We need a cover for the front of a servo motor, over the shaft seal. It keeps the seal in its bore and must come off alone when the seal is changed.

Take the floor of the flange's recess as datum. The recess is 107 mm across and its rim stands 10.7 mm above the floor; nothing may stand above that rim, because the customer's machine starts there. The seal, 62 mm outside, lies flush with the floor. A 45 mm shaft turns through the middle at up to 3000 rpm. Four M5 threads, 10 mm deep, lie on a 94 mm circle at 45° to the flange's sides. Four other screw heads on the same circle, midway between them, end just below the floor.

It carries no bearing load, but sees coolant and chips. 5,000 a year.

The cover only has to back up the seal and stay centred, so it can be light. I die-cast it in A380, which gives ribs and screw holes in one shot at 5,000 a year, then turn the back and counterbore the holes.

The turned pilot is 106.9 mm, 0.1 less than the recess, so it centres and still lifts out. The back is flat: it covers the seal's edge and passes over the sunk screw heads. At 10 mm thick, the cover ends 0.7 mm below the rim. The 47 mm bore leaves 1 mm round the shaft.

A solid 10 mm disc would cast badly. A ring of pockets 7 mm deep leaves a 3 mm floor, parted by four ribs and four screw bosses. Two stepped wells thin the middle, down to 2 mm round the shaft. Counterbores of 9.5 mm, 8.5 deep, sink the M5 heads and leave 1.5 mm under them, so an M5 x 10 screw gets 8.5 mm of thread.

CAD program (build123d, mm):

```python
"""Bearing cover."""

from functools import cache
from math import cos, radians, sin, tan
from build123d import *

STOCK = 0.6  # left on a die casting where it is machined
SLIP = 0.1  # off the diameter of the bearing cover's pilot
CLEAR = {3: 3.4, 4: 4.5, 5: 5.5, 8: 9}
RECESS_D = 107
RIB_T = 3
CAP_T, CAP_D, CAP_PILOT_H, CAP_POCKET_R, CAP_POCKET_DEPTH = 10, 105.6, 2.5, (38.5, 49.5), 7
CAP_WELLS, CAP_BORE = ((70, 5), (56, 8)), 47  # diameter and depth of each step
CAP_PCD, CAP_SINK_D, CAP_SINK = 94, 9.5, 8.5  # counterbore for an M5 socket head


def polar(r, angle):
    return r * cos(radians(angle)), r * sin(radians(angle))


def circle_of(pcd, count, start):
    return [polar(pcd / 2, start + 360 * k / count) for k in range(count)]


def lean(depth, draft):
    return abs(depth) * tan(radians(draft))


CAP_HOLES = circle_of(CAP_PCD, 4, 45)


def half_section(points, radius=0):
    """Half of a round piece's section, from (r, z) corners."""
    with BuildSketch(Plane.XZ) as sketch:
        with BuildLine():
            if radius:
                FilletPolyline(points, radius=radius, close=True)
            else:
                Polyline(points, close=True)
        make_face()
    return sketch.sketch


def drafted_round(r, z0, z1, draft):
    """Section of a boss or core pin that has radius r at z0 and narrows toward z1."""
    return half_section([(0, z0), (r, z0), (r - lean(z1 - z0, draft), z1), (0, z1)])


def pin(r, z0, z1, draft):
    with BuildPart() as part:
        revolve(drafted_round(r, z0, z1, draft), Axis.Z)
    return part.part


def rib(r0, r1, z0, z1, thickness, draft):
    """A radial rib along x that is thickest at z0."""
    with BuildPart() as part:
        with BuildSketch(Plane.XY.offset(z0)):
            with Locations(((r0 + r1) / 2, 0)):
                Rectangle(r1 - r0, thickness)
        extrude(amount=z1 - z0, taper=draft)
    return part.part


def bearing_cover_pockets():
    """A ring groove, parted by four ribs and the four screw bosses."""
    (inner, outer), floor, slope = CAP_POCKET_R, CAP_T - CAP_POCKET_DEPTH, lean(CAP_POCKET_DEPTH, 4)
    with BuildPart() as part:
        revolve(half_section([(inner, CAP_T), (inner + slope, floor), (outer - slope, floor), (outer, CAP_T)]), Axis.Z)
        with PolarLocations(0, 4):
            add(rib(inner - 2, outer + 2, floor, CAP_T, RIB_T + 2 * slope, 4), mode=Mode.SUBTRACT)
        with PolarLocations(0, 4, 45):
            add(rib(inner - 2, CAP_PCD / 2, floor, CAP_T, 3 * RIB_T + 2 * slope, 4), mode=Mode.SUBTRACT)
        with Locations(CAP_HOLES):
            add(pin(CAP_SINK_D / 2 + 2.4 + slope, floor, CAP_T, 4), mode=Mode.SUBTRACT)
    return part.part


@cache
def bearing_cover_casting():
    with BuildPart() as part:
        revolve(drafted_round(CAP_D / 2 + lean(CAP_T, 2), 0, CAP_T, 2), Axis.Z)
        revolve(drafted_round(RECESS_D / 2 + STOCK, -STOCK, CAP_PILOT_H, 3), Axis.Z)
        for d, depth in CAP_WELLS:
            revolve(drafted_round(d / 2, CAP_T, CAP_T - depth, 4), Axis.Z, mode=Mode.SUBTRACT)
        revolve(drafted_round(CAP_BORE / 2 - 0.2, CAP_T, -STOCK, 3), Axis.Z, mode=Mode.SUBTRACT)
        add(bearing_cover_pockets(), mode=Mode.SUBTRACT)
        with Locations(CAP_HOLES):
            add(pin(CAP_SINK_D / 2 - 0.25, CAP_T, CAP_T - CAP_SINK + 0.3, 3.5), mode=Mode.SUBTRACT)
            add(pin(CLEAR[5] / 2 - 0.2, CAP_T - CAP_SINK + 0.3, -STOCK, 6.5), mode=Mode.SUBTRACT)
    return part.part


def bearing_cover_profile():
    r = (RECESS_D - SLIP) / 2
    return [(CAP_BORE / 2 - 2, 0), (r - 0.4, 0), (r, 0.4), (r, CAP_PILOT_H + 0.5)]


@cache
def make_bearing_cover():
    turned = bearing_cover_profile()
    with BuildPart() as part:
        add(bearing_cover_casting())
        revolve(half_section([*turned, (60, turned[-1][1]), (60, -2), (turned[0][0], -2)]), Axis.Z, mode=Mode.SUBTRACT)
        Hole(CAP_BORE / 2)
        with Locations([(x, y, CAP_T) for x, y in CAP_HOLES]):
            CounterBoreHole(CLEAR[5] / 2, CAP_SINK_D / 2, CAP_SINK)
    return part.part


result = make_bearing_cover()
```
